Two small belt drives in a robot's forearm each need an adjustable motor mount, the same for both. That makes 3,000 a year.

Zero is the middle of the mount's seat; x runs along the belt.
- Seat: a machined pad 56 mm along x and 70 across, with M4 threads at (±16, ±28). The cast floor round it is nominally level with it, but can stand a few tenths higher. A window 44 mm high crosses it along x.
- Motor: 40 mm square face, level with the seat, its body hanging down through the window. Pilot 30 mm across and 2.5 high. Two M4 screws come up through the motor's flange, diagonally on a 46 mm circle.
- Belt pulley on the motor's shaft: 35 mm across, starting 5 mm above the seat.

The belt pulls with up to 130 N, its tension included, and tightening it needs 2 mm of travel each way.

The pulley leaves 5 mm above the seat, so the plate is 4 mm thick and runs 1 mm below it. In S235 that still gives an M4 thread more than five turns, enough for the motor's screws without nuts. The pilot's 2.5 mm also disappears within the thickness, in a 30.3 mm hole.

The plate spans the window, 50 by 68 mm on its pad. Its four fixing holes are slots, 8.5 by 4.5 mm along the belt, which give the 2 mm each way. They lie 28 mm off the middle, where the screw heads stay clear of pulley and belt.

The 50 mm along the belt leave 3 mm of pad free at each end. A plate of 54 mm would have only 1 mm. Where the cast floor stands higher than the pad, its edge would stop that plate 1 mm short of the travel needed.

A flat plate with slots is plain laser work; only the two threads are cut afterwards. Zinc keeps it from rusting. Friction under four screws holds the 130 N easily.

The model, in CadQuery:

```python
"""Motor plate."""

import cadquery as cq

CLEARANCE = {4: 4.5}

# 100 W 0.32 N m 3000 rpm, at most 6000
WRIST_MOTOR_PILOT = 30
WRIST_MOTOR_CIRCLE = 46
WRIST_MOTOR_SCREW = 4
PLATE = 4  # sheet that is tapped M4

MOTOR_PLATE, MOTOR_PLATE_SLOTS = (50, 68), [(x, y) for x in (-16, 16) for y in (-28, 28)]  # 3 mm of the pad stay free at each end, for 2 mm of travel

sheet = (
    cq.Workplane("XY")
    .box(*MOTOR_PLATE, PLATE, centered=(True, True, False))
    .edges("|Z")
    .fillet(4)
    .faces(">Z")
    .workplane()
    .pushPoints(MOTOR_PLATE_SLOTS)
    .slot2D(CLEARANCE[4] + 4, CLEARANCE[4])
    .cutThruAll()
    .faces(">Z")
    .workplane()
    .hole(WRIST_MOTOR_PILOT + 0.3)
    .faces(">Z")
    .workplane()
    .polarArray(WRIST_MOTOR_CIRCLE / 2, 45, 360, 2)
    .hole(WRIST_MOTOR_SCREW)
)

result = sheet
```
